A steam steriliser's switchgear stands between its hot vessel and its rear panel. One part has to carry it. Measured from the vessel's axis (x right, y to the rear) and the floor (z):

- Two welded frame posts have inner faces at x ±289. Their pilot holes for 4.8 mm tapping screws are at y 455.5, z 380 and 860.
- A 500 mm DIN rail lies at z 500, with screws at x -235, 135 and 235. Its devices weigh 2 kg and, but for one knob, stand up to 121 mm off the mounting face. The rear panel is at y 468.
- A control board is centred at x 130, z 750, on fixings 120 x 80 mm apart.
- A loom passes forward at x 245, z 745, through a bush for a 25 mm hole. Its wiring must be tied.
- The heater's 84 mm terminal head lies at x 0, z 298, from y 273 to 335. Drips from above must be kept off it.
- Lagging reaches radius 250, and a relief pipe y 300.
- From behind, a hand must reach a valve cap at z 1,020, under a rail at z 988.
- 300 a year.

The plate has to hold light equipment well forward of its posts, and shelter the heater's terminals. I laser cut and bend it from 2 mm galvanised sheet, which needs no paint inside the cabinet.

The mounting face lies at y 325 to 327, behind the relief pipe. Apart from the knob, the deepest device then ends 20 mm short of the rear panel. Two side flanges run back to the posts and stiffen the sheet. They leave 0.3 mm a side, and their 6.5 mm holes let a 4.8 mm screw sit 0.8 mm off centre, as a welded frame needs.

A tongue bent forward from the lower edge makes the drip roof. It is 140 mm wide, 28 mm beyond the head on each side, and clears it by about 5 mm. It slopes back to the plate, so water runs off at its ends. The last 8 mm of the head lie behind it, where water running down the plate's rear face would drip onto these mains terminals. A second roof therefore covers them from behind: an angle of the same sheet, 140 mm wide, that reaches 20 mm back, to y 347, 12 mm beyond the head. It rises to the rear, so water again runs off at the ends. Its foot is sealed to the rear face and runs on 20 mm past the roof at each end, where a riveting tool has room; a 3.2 mm blind rivet holds it there. I deburr the roof's rear edge, as the heater's leads pass over it.

Nine groups of four 5.5 mm holes take cable ties without separate mounts. The top edge at z 890 leaves 98 mm under the rail for a hand.

CAD program (CadQuery, mm):

```python
"""Gear plate. x and z are the brief's; y = 0 is the front of the mounting face, at the brief's y 325."""

import math

import cadquery as cq

TUBE = 25
POST_X = 301.5
POST_REAR = 455.5
POST_IN = POST_X - TUBE / 2
PILOT = 3.8
SCREW_HOLE = 6.5
CABLE_X = (140, 175)
GEAR_Y, GEAR_T, GEAR_LOW, GEAR_TOP, GEAR_SCREW_Z = 325, 2, 350, 890, (380, 860)
GEAR_PLAY, ROOF_W, ROOF_L, ROOF_FALL = 0.3, 140, 70, 6  # room between the posts; a drip roof over the heater's head
BACK_L, FOOT_W, FOOT_H, RIVET_X, RIVET_HOLE = 20, 180, 13, 82, 3.3  # a second roof behind, and its riveted foot
DIN_Z = 500
DIN_SCREW_X = (-235, 135, 235)
BOARD_AT = (130, 750)
BOARD_HOLES = (120, 80)
LOOM_HOLE = (245, 745)
TIES = {"p1": (-190, 375), "p2": (-90, 375), "p3": (0, 375), "p4": (90, 375), "c1": (40, 665), "c2": (-265, 610), "c3": (-265, 400),
        "data": (CABLE_X[0], 872), "lock": (CABLE_X[1], 872)}

x, y, end = POST_IN - GEAR_PLAY - GEAR_T / 2, GEAR_T / 2, POST_REAR + 10 - GEAR_Y
eaves = GEAR_LOW - 2 * GEAR_T

# Sheet bent to an inside radius of one thickness
inside = (
    cq.Workplane("XY", origin=(0, GEAR_T, GEAR_LOW))
    .box(2 * x - GEAR_T, end, GEAR_TOP - GEAR_LOW, centered=(True, False, False))
    .edges("|Z and <Y").fillet(GEAR_T)
)
plate = (
    cq.Workplane("XY", origin=(0, 0, GEAR_LOW))
    .box(2 * x + GEAR_T, end, GEAR_TOP - GEAR_LOW, centered=(True, False, False))
    .edges("|Z and <Y").fillet(2 * GEAR_T)
    .cut(inside)
)

# The drip roof, with its tab up the plate
slope = math.atan2(ROOF_FALL, ROOF_L)
dy, dz = GEAR_T / 2 * math.sin(slope), GEAR_T / 2 * math.cos(slope)
mitre = GEAR_T / 2 * (math.tan(slope) + 1 / math.cos(slope))
roof = (
    cq.Workplane("YZ")
    .polyline([
        (0, GEAR_LOW + 10),
        (0, eaves + mitre),
        (y - ROOF_L + dy, eaves + ROOF_FALL + dz),
        (y - ROOF_L - dy, eaves + ROOF_FALL - dz),
        (GEAR_T, eaves - mitre),
        (GEAR_T, GEAR_LOW + 10),
    ])
    .close()
    .extrude(ROOF_W / 2, both=True)
    .edges(cq.selectors.NearestToPointSelector((0, 0, eaves + mitre))).fillet(GEAR_T)
    .edges(cq.selectors.NearestToPointSelector((0, GEAR_T, eaves - mitre))).fillet(2 * GEAR_T)
)
plate = plate.union(roof)

# The second roof, an angle on the rear face; its foot runs on past the roof, to give a riveting tool room
rise = GEAR_LOW + (BACK_L - GEAR_T / 2) * math.tan(slope)
back = (
    cq.Workplane("YZ")
    .polyline([
        (GEAR_T, GEAR_LOW + FOOT_H),
        (GEAR_T, GEAR_LOW - mitre),
        (GEAR_T + BACK_L + dy, rise - dz),
        (GEAR_T + BACK_L - dy, rise + dz),
        (2 * GEAR_T, GEAR_LOW + mitre),
        (2 * GEAR_T, GEAR_LOW + FOOT_H),
    ])
    .close()
    .extrude(ROOF_W / 2, both=True)
    .edges(cq.selectors.NearestToPointSelector((0, 2 * GEAR_T, GEAR_LOW + mitre))).fillet(GEAR_T)
    .edges(cq.selectors.NearestToPointSelector((0, GEAR_T, GEAR_LOW - mitre))).fillet(2 * GEAR_T)
)
foot = (
    cq.Workplane("XY", origin=(0, GEAR_T, GEAR_LOW + 2 * GEAR_T))
    .box(FOOT_W, GEAR_T, FOOT_H - 2 * GEAR_T, centered=(True, False, False))
)
rivets = (
    cq.Workplane("XZ")
    .pushPoints([(s * RIVET_X, GEAR_LOW + GEAR_T + FOOT_H / 2) for s in (-1, 1)])
    .circle(RIVET_HOLE / 2)
    .extrude(-2 * GEAR_T)
)
plate = plate.union(back.union(foot)).cut(rivets)

# Screws into the posts
plate = plate.cut(
    cq.Workplane("YZ")
    .pushPoints([(POST_REAR - GEAR_Y, z) for z in GEAR_SCREW_Z])
    .circle(SCREW_HOLE / 2)
    .extrude(POST_X, both=True)
)

# DIN rail, board, loom and cable ties
din = cq.Workplane("XZ").pushPoints([(sx, DIN_Z) for sx in DIN_SCREW_X]).circle(PILOT / 2).extrude(-GEAR_T)
board = cq.Workplane("XZ").center(*BOARD_AT).rarray(*BOARD_HOLES, 2, 2).circle(4.2 / 2).extrude(-GEAR_T)
loom = cq.Workplane("XZ").center(*LOOM_HOLE).circle(25 / 2).extrude(-GEAR_T)
ties = (
    cq.Workplane("XZ")
    .pushPoints([(tx + u, tz + v) for tx, tz in TIES.values() for u, v in ((7, 0), (0, 7), (-7, 0), (0, -7))])
    .circle(5.5 / 2)
    .extrude(-GEAR_T)
)
plate = plate.cut(din).cut(board).cut(loom).cut(ties)

result = plate
```
